- Closes the foot of a laser head: it holds the focusing lens, a protective window and the nozzle, and brings air to the nozzle.
- Datum: beam axis; z up from the underside.
- Above, at z 16, a copper block has M3 threads at x ±14. Beside it an air duct, 3 mm wide, opens at (16.5, 10.3), sealed by a 3 x 1 mm O-ring.
- Lens 12 mm, f 40, focus 26 mm below the underside. Window 12.7 x 1 mm.
- The nozzle has an M14 x 1 thread from z 1.6 to z 5, and takes air all round at z 6.3. Its end, at z 8.3, presses a 10 x 1.5 mm O-ring to 1.2 mm against the window.
- A shield is screwed on with M3 at x ±22, y -5.5, z 4.
- A housing, 45 x 41 mm inside, surrounds it from z 8.
- Air at 1.2 bar. Yearly need: 500.

Lens, window and nozzle must share one axis, so their seats are machined in one piece: 6061 bar, milled from above and below, drilled from the sides and anodised black.

From below come the M14 x 1 thread, 6.5 mm deep, and a 13 mm bore up to the window's seat at z 10.5. From above, a 12.1 mm seat holds the lens at z 12. A 10 mm aperture joins them.

The body is 44 x 20 x 16 mm. The air duct straddles that bar's edge, so an ear reaches out under it at 32°. A 2.5 mm hole runs down from the duct and meets a cross hole at z 6.3, drilled from the ear's end into the nozzle bore. The end is square to the drill and has an M3 thread for a plug. The O-ring's seat is 0.75 mm deep and squeezes it by a quarter.

The M3 screws come from below through 3.4 mm holes, with their heads sunk 3.2 mm, just inside the underside.

The model, in FreeCAD:

```python
"""Nozzle plate."""

import math
import FreeCAD as App
import Part
from FreeCAD import Vector

CLEAR = {2.5: 2.9, 3: 3.4, 4: 4.5, 5: 5.5}
PITCH = {2.5: 0.45, 3: 0.5, 4: 0.7, 5: 0.8}
LEAD_IN = 0.3  # at the mouth of a seat
SHIELD_SCREW = (-5.5, 4)  # y and z
BASE_W, BASE_D, BASE_H, BASE_SCREW, BASE_EAR = 44, 20, 16, 14, 24  # nozzle plate
NOZZLE_THREAD = 14
NOZZLE_PITCH = 1
NOZZLE_STUD = 5
BASE_THREAD, BASE_SPOT, PASSAGE_END, PASSAGE_TAP = 6.5, (6, 3.2), 5, 7
SHIELD_DEEP = 5
GALLERY_L = 2.6
WINDOW_SEAT = 10.5
APERTURE = 10
LENS_SEAT = 12.1
LENS_Z = 12
DUCT_R = 19.5
DUCT_ANGLE = 32
AIR_D = 2.5
AIR_Z = NOZZLE_STUD + GALLERY_L / 2
DUCT = (DUCT_R * math.cos(math.radians(DUCT_ANGLE)), DUCT_R * math.sin(math.radians(DUCT_ANGLE)))
SEAL_SEAT = (5.4, 0.75)
X = Vector(1, 0, 0)
Z = Vector(0, 0, 1)
BOTH = (-1, 1)


def bore(d, deep, mouth, up=Z):
    """A round hole from its mouth, against up."""
    return [Part.makeCylinder(d / 2, deep, mouth, up * -1)]


def drilled(d, deep, mouth, up=Z, point=140):
    """A blind hole that ends in the drill's point."""
    tip = d / 2 / math.tan(math.radians(point / 2))
    return bore(d, deep, mouth, up) + [Part.makeCone(d / 2, 0, tip, mouth - up * deep, up * -1)]


def tapped(d, deep, mouth, up=Z):
    """A blind thread, drilled three pitches deeper."""
    return bore(d, deep, mouth, up) + drilled(d - PITCH[d], deep + 3 * PITCH[d], mouth, up)


def lead_in(d, mouth, up=Z):
    return [Part.makeCone(d / 2 + LEAD_IN, d / 2, LEAD_IN, mouth, up * -1)]


def outline(points):
    """A polygon from corners (x, y) or (x, y, radius)."""
    corners = []
    for before, p, after in zip(points[-1:] + points[:-1], points, points[1:] + points[:1]):
        corner = Vector(p[0], p[1], 0)
        if len(p) == 2:
            corners.append([corner])
            continue
        r = p[2]
        u = (Vector(before[0], before[1], 0) - corner).normalize()
        v = (Vector(after[0], after[1], 0) - corner).normalize()
        half = u.getAngle(v) / 2
        reach = r / math.tan(half)
        middle = corner + (u + v).normalize() * (r / math.sin(half) - r)
        corners.append([corner + u * reach, middle, corner + v * reach])
    edges = []
    for c, following in zip(corners, corners[1:] + corners[:1]):
        if len(c) == 3:
            edges.append(Part.Arc(*c).toShape())
        edges.append(Part.LineSegment(c[-1], following[0]).toShape())
    return Part.Face(Part.Wire(edges))


DUCT_WAY = Vector(DUCT[0], DUCT[1], 0).normalize()


def nozzle_plate_corners():
    """A bar with an ear under the air duct; the ear's end is square to the air passage."""
    c, s, w, d, half = DUCT_WAY.x, DUCT_WAY.y, BASE_W / 2, BASE_D / 2, 4.5
    return [(-w, -d, 2), (w, -d, 2), (w, (BASE_EAR - w * c) / s), (BASE_EAR * c - half * s, BASE_EAR * s + half * c, 1), ((d * c - half) / s, d, 6), (-w, d, 2)]


plate = outline(nozzle_plate_corners()).extrude(Z * BASE_H)

bottom = Vector(0, 0, 0)
holes = bore(NOZZLE_THREAD, BASE_THREAD, bottom, Z * -1)
holes += lead_in(NOZZLE_THREAD, bottom, Z * -1)
holes += bore(NOZZLE_THREAD - NOZZLE_PITCH, WINDOW_SEAT, bottom, Z * -1)

top = Vector(0, 0, BASE_H)
holes += bore(APERTURE, BASE_H, top)
holes += bore(LENS_SEAT, BASE_H - LENS_Z, top)
holes += lead_in(LENS_SEAT, top)

for s in BOTH:
    screw = Vector(s * BASE_SCREW, 0, 0)
    holes += bore(CLEAR[3], BASE_H, screw, Z * -1)
    holes += bore(*BASE_SPOT, screw, Z * -1)

duct = Vector(DUCT[0], DUCT[1], BASE_H)
holes += bore(*SEAL_SEAT, duct)
holes += drilled(AIR_D, BASE_H - AIR_Z + 2, duct)

passage = DUCT_WAY * BASE_EAR + Z * AIR_Z
holes += bore(3, PASSAGE_TAP, passage, DUCT_WAY)
holes += bore(AIR_D, BASE_EAR - PASSAGE_END, passage, DUCT_WAY)

for s in BOTH:
    holes += tapped(3, SHIELD_DEEP, Vector(s * BASE_W / 2, *SHIELD_SCREW), X * s)

for hole in holes:
    plate = plate.cut(hole)

result = plate.removeSplitter()
Part.show(result)
```
